The air cylinder that opens a jet valve is a cup with a 41 mm hexagon outside and an M36 x 1.5 thread 15.5 mm deep in its mouth; this part closes it, loads the closing spring and stops the piston. Below the cup's rim, with the valve shut, the piston's crown lies at 41 mm and the end of its 17 mm post at 15 mm; the spring is 24 mm across, 39 mm long when free and has 19 N/mm, and it must press with 210 N and leave the piston 2 mm of lift. Air pushes the piston up with 360 N and liquid adds 157 N, the spring's room must breathe, and the 24 made a year are fitted by hand, without a press, on the dry side of the valve.

Everything here follows from how deep the end face sits. At 13 mm below the rim it leaves the spring 41 - 13 = 28 mm, which is 11 mm of compression or 210 N, and it stops the post after 15 - 13 = 2 mm.

The same depth makes assembly easy: the free spring ends 2 mm below the rim, so the thread enters before the spring pushes back.

I turn the cap from 41 mm hexagon bar of 304, since no cleaner reaches it. Its head is 6 mm high and has the cup's own width across flats, so one size of spanner serves both. A relief 3 mm wide under the head lets it seat on the rim. The thread is 10 mm long and hardly loaded: 517 N / (π x 36 x 10 mm²) is about 0.5 MPa. A 4 mm hole through the middle vents the spring's room.

The model, in CadQuery:

```python
"""Jet valve cap."""

import math

import cadquery as cq

BIG_LEAD_IN = 1
BONNET_FLATS = 41
JET_CAP_D, JET_CAP_L, JET_CAP_RELIEF = 36, 13, (33.7, 3)


def make_jet_valve_cap():
    """Its thread takes hold before the spring is pressed; its hole vents the spring's room."""
    crest, relief, root = JET_CAP_D / 2, JET_CAP_RELIEF[0] / 2, -JET_CAP_RELIEF[1]
    thread = (
        cq.Workplane("XY", origin=(0, 0, -JET_CAP_L))
        .circle(crest)
        .extrude(JET_CAP_L + root)
        .faces("<Z")
        .chamfer(BIG_LEAD_IN)
    )
    neck = cq.Workplane("XY").circle(relief).extrude(root)
    plug = (
        cq.Workplane("XY")
        .polygon(6, BONNET_FLATS / math.cos(math.pi / 6))
        .extrude(6)
        .union(neck)
        .union(thread)
        .faces(">Z")
        .workplane()
        .hole(4)
    )
    return plug


result = make_jet_valve_cap()
```
